A motor sticks out through the open end of a robot arm's plastic cover, and fingers could reach the belt inside. Close that end.

Datum: the motor's axis on top of its mounting block; x across, y toward the belt's far end, z up. The block is 124 mm wide. Four M6 bolts hold it at (±54, ±26) and stay put while it slides 2.5 mm either way in y. A 90 mm square stool stands on it. The cover ends at y = 51, its central hump at 60. Inside it is 204 mm wide near z = 3, its ceiling is at z = 39 to 43, and the hump, about 100 mm wide, rises to 65. Beside the block a gap stays open as far as the cover.

The belt leaves toward +y within x = ±27, z = 5 to 21. A 7 mm cable crosses at x = 0, z = 46 and must lift out upward. Load: a hand's push. 100 a year.

Two openings need closing, one upright and one flat, so one bent sheet does both: a wall across the cover's end and two tabs over the gaps beside the block. It is laser-cut from 1.5 mm S235 and both tabs are bent in one stroke, with a 1.5 mm inside radius.

The tabs lie under the block's own bolts, in 6.6 mm holes, so no extra screws are needed. Their inner edges are at x = ±46.5, which lets the stool slide past with 1.5 mm to spare. They reach out to 99 mm, about 3 mm from the cover.

The wall follows the cover's section up into the hump. A notch 62 mm wide, with its top at z = 24, clears the belt by about 4 mm at the sides and 3 above. An 11 mm slot, open at the top, takes the cable with room for an edge trim. The gaps that stay, about 6 mm under the ceiling, 7 at the hump's end with the longer hump asked for below, and 3.5 between the stool and the wall (6 with the block slid fully back), still need a finger probe.

The gap at the hump fails already: the hump ends at y = 60 and leaves a 10 mm slot. Through that a finger reaches up to 80 mm (ISO 13857), and the belt runs 43 mm below the wall's top. Moving the wall 3 mm toward the hump would only open the gap at the stool to 6.5 mm, close above the belt. So before the shield is made, the cover's designer must bring the hump out by 3 mm, to y = 57, which still clears the motor's plug by 3.5 mm (1 with the block slid fully forward). That leaves a 7 mm slot, for which 20 mm is enough; the belt is about 30 mm away at the nearest. The model below holds only the shield, whose wall stays at y = 50 to suit that hump.

CAD program (build123d, mm):

```python
"""Drive shield. A wall with two tabs, which the drive block's bolts hold.

It is drawn with the wall lying flat. The origin is at the brief's y = 50, z = 0; y here is the brief's z, and z here points toward the motor's axis, the brief's -y.
"""

from build123d import *

CLEARANCE = {2.5: 2.9, 3: 3.4, 4: 4.5, 5: 5.5, 6: 6.6, 8: 9}


def four(x, y, at=(0, 0)):
    return [(at[0] + i * x, at[1] + j * y) for i, j in ((1, 1), (-1, 1), (-1, -1), (1, -1))]


CUT_Y = -157
DRIVE_Y = -208
BLOCK_BOLTS = four(54, 26)
SHIELD = 1.5
SHIELD_NOTCH = (62, 24)
SHIELD_WALL, SHIELD_TAB = [(99, 3, 0), (98, 16, 20), (92, 30, 15), (80, 37, 15), (51, 37, 3), (47, 64, 14), (5.5, 64, 2), (5.5, 39.5, 5)], [(99, 3, 0), (96, 80, 6), (46.5, 96, 3), (46.5, 3, 0)]


def slab(x0, x1, y0, y1, r=0):
    with BuildSketch() as s:
        with Locations(((x0 + x1) / 2, (y0 + y1) / 2)):
            RectangleRounded(x1 - x0, y1 - y0, r) if r else Rectangle(x1 - x0, y1 - y0)
    return s.sketch


def panel(length, width, r=0, at=(0, 0)):
    return slab(at[0] - length / 2, at[0] + length / 2, at[1] - width / 2, at[1] + width / 2, r)


def disc(d, *points):
    with BuildSketch() as s:
        with Locations(*(points or [(0, 0)])):
            Circle(d / 2)
    return s.sketch


def outline(*corners):
    """A polygon; a third number rounds that corner."""
    with BuildSketch() as s:
        with BuildLine():
            Polyline(*[c[:2] for c in corners], close=True)
        make_face()
        for c in corners:
            if len(c) > 2 and c[2]:
                fillet(s.vertices().sort_by_distance((c[0], c[1], 0))[0], c[2])
    face = s.sketch.face()
    return Sketch([face if face.normal_at().Z > 0 else -face])


def prism(sketch, z0, z1, draft=0, plane=Plane.XY, edge=0):
    """The sketch from z0 to z1. With draft it narrows toward z1; edge rounds that end."""
    with BuildPart() as p:
        for face in sketch.faces():
            face = face if (face.normal_at().Z > 0) == (z1 > z0) else -face
            extrude(plane.offset(z0) * face, amount=abs(z1 - z0), taper=draft)
        if edge:
            fillet([e for e in p.edges() if abs(plane.to_local_coords(e.center()).Z - z1) < 0.01], edge)
    return p.part


def shield_wall():
    wide, high = SHIELD_NOTCH
    return outline(*SHIELD_WALL, *[(-x, y, r) for x, y, r in SHIELD_WALL[::-1]]) - panel(wide, 2 * high, 3)


def shield_tabs():
    bolts = [(x, CUT_Y - 1 - DRIVE_Y - y) for x, y in BLOCK_BOLTS]
    return outline(*SHIELD_TAB) + outline(*[(-x, y, r) for x, y, r in SHIELD_TAB]) - disc(CLEARANCE[6], *bolts)


outer, inner = SHIELD_TAB[0][0], SHIELD_TAB[-1][0]
bend = (disc(4 * SHIELD, (2 * SHIELD, 2 * SHIELD)) - disc(2 * SHIELD, (2 * SHIELD, 2 * SHIELD))) & slab(0, 2 * SHIELD, 0, 2 * SHIELD)
with BuildPart() as p:
    extrude(shield_wall(), SHIELD)
    add(prism(shield_tabs(), 0, -SHIELD, plane=Plane.XZ))
    add([prism(bend, way * inner, way * outer, plane=Plane.YZ) for way in (1, -1)])

result = p.part
```
